A robot joint's frameless motor sits behind its reducer, deep inside a housing whose 160 mm bore ends 22.4 mm ahead of the reducer's back face, and this piece holds the stator and must carry its heat to that bore. From the reducer's back face as datum, a centring boss 84 mm across rises 3 mm, with six M5 threads on a 98 mm circle; ahead of the face the reducer is 146 mm across for 40 mm. The stator, 115 mm across and 50 mm long, starts at 19.5 mm, its windings (109.4 mm across) stand out 6.5 mm at each end, and an end plate 136 mm across lands at 80 mm with a 115 mm pilot 3 mm long. Three M4 screws on a 125.5 mm circle, each midway between two of the M5 threads, hold the plate and enter the case by 9 mm. Peak motor torque is 9.6 N m; 300 are needed a year.

Heat decides the material and the shape. Aluminium 6061-T6 conducts well, and all surfaces are round about one axis, so the case is turned.

The bore that can take the heat lies beside the reducer, so a skirt reaches forward over the reducer's 146 mm waist. It is 159.9 mm outside, 146.5 mm inside and 45 mm long. Its front 16.6 mm lie in the bore and meet it through thermal paste over about 83 cm².

A 6 mm floor centres on the 84 mm boss and takes six M5 screws. Behind it a barrel, 136 mm outside, holds the stator in a 115.05 mm bore, with 0.05 mm for adhesive. A step to 111.5 mm stops the stator at its place and still clears the windings. The same bore takes the end plate's pilot, so stator and plate share one centre. The 10.5 mm wall has room for three M4 threads for the plate.

CAD program (CadQuery, mm):

```python
"""Large motor case. Its skirt lies in the housing's bore on thermal paste, and leads the motor's heat past the reducer.

z = 0 is the axis of the housing's neck. The reducer's back face, from which the brief measures, lies at z = -24, and ahead of it is toward -z."""

import math
import cadquery as cq

SEAL_LAND = 8  # the reducer's output lies this far inside the nose
FIT = 0.1  # comes off every spigot

nose = 108
body, waist, depth = 160, 146, 44  # reducer
out_z = 32  # its output
back_boss, back_pcd, back_m = 84, 98, 5  # its input
stator_d, stack, winding, case_d, floor_t, tie_m, tie_l = 115, 50, 6.5, 136, 6, 4, 20  # motor

TIE_START = 30
PITCH = {4: 0.7}
CORE = {4: 3.3}
CLEAR = {5: 5.5}

seat = SEAL_LAND - nose + out_z
back = seat + depth
floor = back + floor_t
stack_low = floor + back_m + 2 + winding
case_top = stack_low + stack + winding + 4
tie_r = (case_d + stator_d) / 4


def tapped(m, grip):
    """Blind threads for screws that enter by grip."""
    full = math.ceil(2 * (grip + 1.5 * PITCH[m])) / 2
    deep = full + 2 * PITCH[m]
    return (
        cq.Workplane("XZ")
        .polyline([(0, 1), (m / 2, 1), (m / 2, -full), (CORE[m] / 2, -full), (CORE[m] / 2, -deep), (0, -deep - 0.3 * CORE[m])])
        .close()
        .revolve(360, (0, 0, 0), (0, 1, 0))
        .val()
    )


skirt, low = body - FIT, seat + 5
edge = 0.5  # a lead-in on every square outside corner

# radii of the half section
boss_r = back_boss / 2
waist_r = (waist + 0.5) / 2
skirt_r = skirt / 2
case_r = case_d / 2
stator_r = (stator_d + 0.05) / 2
ledge_r = (stator_d - 3.5) / 2

case = (
    cq.Workplane("XZ")
    .polyline([
        (boss_r + edge, back),
        (waist_r, back),
        (waist_r, low + edge), (waist_r + edge, low),
        (skirt_r - edge, low), (skirt_r, low + edge),
        (skirt_r, floor - edge), (skirt_r - edge, floor),
        (case_r, floor),
        (case_r, case_top - edge), (case_r - edge, case_top),
        (stator_r + edge, case_top), (stator_r, case_top - edge),
        (stator_r, stack_low),
        (ledge_r + edge, stack_low), (ledge_r, stack_low - edge),
        (ledge_r, floor),
        (boss_r + edge, floor), (boss_r, floor - edge),
        (boss_r, back + edge),
    ])
    .close()
    .revolve(360, (0, 0, 0), (0, 1, 0))
)

case_screws = (
    cq.Workplane("XY", origin=(0, 0, back - 1))
    .polarArray(back_pcd / 2, 0, 360, 6)
    .circle(CLEAR[back_m] / 2)
    .extrude(floor_t + 2)
)
ties = (
    cq.Workplane("XY", origin=(0, 0, case_top))
    .polarArray(tie_r, TIE_START, 360, 3)
    .eachpoint(tapped(tie_m, tie_l - 11), True)
)

result = case.cut(case_screws)
for tie in ties.vals():
    result = result.cut(cq.Workplane(obj=tie))
```
